- Covers a bundle of lines where it climbs the side of a robot's steel column, within reach of people and trolleys.
- The bundle: one hose of 10, two tubes of 4, one cable of 5 and three of 2.8. It enters from below and leaves at the top.
- The column's wall has a flat 100 wide. The cover's middle lies 8 mm off the middle of that flat.
- Four M6 threads in the wall, 68 apart across and 180 apart upward.
- The lines must be laid in after the column stands, and be replaceable.
- Knocks, no steady load; dry hall.
- 40 a year.

Lines that are laid in later need a cover that comes off whole, not a tube to thread them through. A hat section does that: one sheet, four bends, open at both ends.

Inside it is 44 wide and 32 deep. The hose of 10 and the other lines lie in it side by side without being squeezed. The wings reach 42 mm to each side of the middle. With the offset of 8 the farther one ends exactly at the edge of the column's flat, so no part of it stands free over the rounded corner, where things could catch under it.

The length is 210, which leaves 15 mm beyond the screws. Their holes are 6.6 and lie 10 mm from the side walls, so an M6 head and its key fit beside the bend.

I use 2 mm S235, cut by laser and bent with an inside radius of 2. It takes a knock, and is painted. The laser leaves its cut edges sharp, and hands and lines pass them: along both ends and both wings they are broken by 0.5 before painting. Only the holes' edges stay as cut, for the screws' heads cover them.

The part in OpenSCAD (millimetres):

```openscad
// Hose duct, lying on its wings: Z = 0 is the column's wall, Y runs along the column, and the origin is the cover's own middle. DUCT_Z gives the heights of its ends above the floor.

$fn = 96;

DUCT_Z = [850, 1060];
DUCT_DEPTH = 32;
DUCT_SCREWS = [68, 180];
EDGE_BREAK = 0.5;  // on the cut edges that hands and lines pass, before painting
CLEAR = 6.6;       // M6

INSIDE = 22;  // from the middle to the inner face of a side
WING = 42;    // from the middle to the edge of a wing
t = 2;        // sheet thickness
r = 2;        // inside bend radius
eps = 0.01;

half = (DUCT_Z[1] - DUCT_Z[0]) / 2;

// The sheet's cut across its thickness (x) and along the duct (y), with broken edges.
module sheet() {
    e = EDGE_BREAK;
    polygon([
        [0, -half + e], [e, -half], [t - e, -half], [t, -half + e],
        [t, half - e], [t - e, half], [e, half], [0, half - e]
    ]);
}

// A flat length of sheet, running toward -Y, with its thickness along X.
module flat(length) {
    rotate([90, 0, 0])
        linear_extrude(height = length)
            sheet();
}

// A quarter turn of sheet round Z, from +X to +Y.
module bend() {
    rotate_extrude(angle = 90)
        translate([r, 0])
            sheet();
}

// A wing from its bend to its edge, which is broken too.
module wing() {
    start = INSIDE + t + r;
    hull() {
        translate([start, 0, 0])
            rotate(90)
                flat(WING - EDGE_BREAK - start);
        translate([WING - eps, EDGE_BREAK, -half + EDGE_BREAK])
            cube([eps, t - 2 * EDGE_BREAK, 2 * (half - EDGE_BREAK)]);
    }
}

// The bent sheet, with its section in XY and its length along Z.
module duct() {
    translate([-(INSIDE - r), DUCT_DEPTH, 0])
        rotate(90)
            flat(2 * (INSIDE - r));

    for (side = [0, 1])
        mirror([side, 0, 0]) {
            translate([INSIDE - r, DUCT_DEPTH - r, 0])
                bend();
            translate([INSIDE, DUCT_DEPTH - r, 0])
                flat(DUCT_DEPTH - r - (r + t));
            translate([INSIDE + t + r, t + r, 0])
                rotate(180)
                    bend();
            wing();
        }
}

difference() {
    rotate([90, 0, 0])
        duct();

    for (sx = [-1, 1], sy = [-1, 1])
        translate([sx * DUCT_SCREWS[0] / 2, sy * DUCT_SCREWS[1] / 2, -eps])
            cylinder(d = CLEAR, h = t + 2 * eps);
}
```
